UV-C tubes stand upright in the grooves of an aluminium column, and half their light goes toward the column. We want that light sent back out into the room.

- Groove: 29 mm radius, 938 mm long, closed at both ends by plates once assembled. One end is open while this part is fitted.
- Along each edge of the groove runs a lip that stands 1.5 mm inward. The lips begin 7 mm from the groove's centre, on the side toward the column's axis.
- Tube: 19 mm across, its centre 12 mm from the groove's centre toward the axis. Its end holders are 24 mm across.
- It sits in full UV-C for its whole life and is wiped when tubes are changed.
- It carries no load, but must stay in place without tools or screws in the light's way.
- 1,800 a year.

The surface must reflect UV-C and not age under it. Bright aluminium does both; plastics would degrade. Soft 1050-H14 sheet takes a good polish and rolls easily, so the part is a laser-cut rectangle, rolled and polished.

At 0.5 mm thick it bends to the groove, and its edges hide wholly behind the 1.5 mm lips. Its outer radius is 28.85 mm, 0.15 less than the groove's, so that it slides in from the open end.

The arc is 150 degrees. Its edges then end about 0.3 mm short of the lips, which keep it from coming out toward the tube. A longer arc would not go in behind them, and a shorter one would leave dull column in view.

The length is 936.5 mm, 1.5 less than the groove, so the end plates never squeeze it. Between tube and reflector there are nearly 7 mm, enough for a cloth.

The part in build123d (millimetres):

```python
"""Reflector. Bright aluminium, rolled to the flute and slid in behind its lips."""

import math
from build123d import *

PLATE = 6
FOOT_TOP = 410
LAMP_Z = 440
TUBE_L = 894.6
LAMP_FLOAT = 1.4
HOLDER_H = 20
HOLDER_EAR = 2
TOP_PLATE_TOP = round(LAMP_Z + TUBE_L + LAMP_FLOAT) + HOLDER_H - HOLDER_EAR
TOP_PLATE_Z = TOP_PLATE_TOP - PLATE
COLUMN_L = TOP_PLATE_Z - FOOT_TOP
FLUTE_R = 29
REFLECTOR_T, REFLECTOR_R, REFLECTOR_ARC, REFLECTOR_L = 0.5, FLUTE_R - 0.15, 150, COLUMN_L - 1.5


def sin(angle):
    return math.sin(math.radians(angle))


def cos(angle):
    return math.cos(math.radians(angle))


def polar(radius, angle):
    return radius * sin(angle), -radius * cos(angle)


with BuildPart() as reflector:
    with BuildSketch():
        Circle(REFLECTOR_R)
        Circle(REFLECTOR_R - REFLECTOR_T, mode=Mode.SUBTRACT)
        x, y = polar(2 * FLUTE_R, 180 - REFLECTOR_ARC / 2)
        Polygon((0, 0), (x, y), (0, 4 * FLUTE_R), (-x, y), align=None, mode=Mode.INTERSECT)
    extrude(amount=REFLECTOR_L)

result = reflector.part
```
